Seal for each end of a piston in a 25 mm pneumatic cylinder, 20,000 a year. It holds 8 bar from one side, with peaks of about 25 bar while the piston is cushioned, and must also seal at 2 bar. It slides at up to 2 m/s on one greasing for life.

The seat is 18 mm in diameter and 5.5 mm long. On the pressure side stands a flange of 20.4 mm, over which the seal has to be fitted. On the other side it is backed by a shoulder of 20.6 mm and, flush with that, a plastic ring, 20.8 mm inside and 24.75 mm outside.

One difficulty: the bore isn't whole. A slot along its top is closed by a plastic band 8 mm wide, so the seal runs over two fine joints, 18.7° to each side of the top.

I choose a cup that opens toward the pressure: the air spreads its lips, so the seal tightens as the load rises. For 2 bar the lips need some grip of their own. They are moulded 0.35 mm into the seat and 0.35 mm into the bore, 17.3 and 25.7 mm in diameter.

TPU resists wear on the joints and still stretches the 18% needed to pass the 20.4 mm flange. The seal is 5 mm high, which leaves 0.5 mm in the seat. The cup is 3 mm deep with lips 0.9 mm thick. The solid 2 mm heel measures 24.6 mm at its back, where it rests on the shoulder and the ring.

At the band's edges a plain lip would be supported least. Two round ribs, about 1.5 mm thick, stand behind the outer lip at exactly those angles and end 0.3 mm below its rim. They fix how the seal must be turned when it is fitted.

The mould parts at the lips' end face.

CAD program (CadQuery, mm):

```python
"""Piston seal. A cup that opens to +z, with the bore's top toward +y; its lips are drawn free, a little into the seat and the bore."""

import math
import cadquery as cq

LIP_PRELOAD = 0.35
BORE = 25
BAND_W = 8
SEAL_SEAT_D = 18
SEAL_H = 5
LIP_T, CUP_DEPTH = 0.9, 3

inner, outer, heel = SEAL_SEAT_D / 2 - LIP_PRELOAD, BORE / 2 + LIP_PRELOAD, BORE / 2 - 0.2
middle, floor, edge = (inner + outer) / 2, SEAL_H - CUP_DEPTH, math.degrees(math.asin(BAND_W / BORE))

seal = (
    cq.Workplane("XZ")
    .polyline([(SEAL_SEAT_D / 2, 0), (heel, 0), (outer, SEAL_H), (outer - LIP_T, SEAL_H), (middle + LIP_T / 2, floor),
               (middle - LIP_T / 2, floor), (inner + LIP_T, SEAL_H), (inner, SEAL_H)])
    .close()
    .revolve(360, (0, 0), (0, 1))
)

# ribs behind the lip at the band's edges
rib = cq.Solid.makeCone(0.75, 0.65, SEAL_H - 0.3)
ribs = (
    cq.Workplane("XY")
    .polarArray(BORE / 2 - 1, 90 - edge, 2 * edge, 2)
    .eachpoint(lambda loc: rib.moved(loc))
)

result = seal.union(ribs)
```
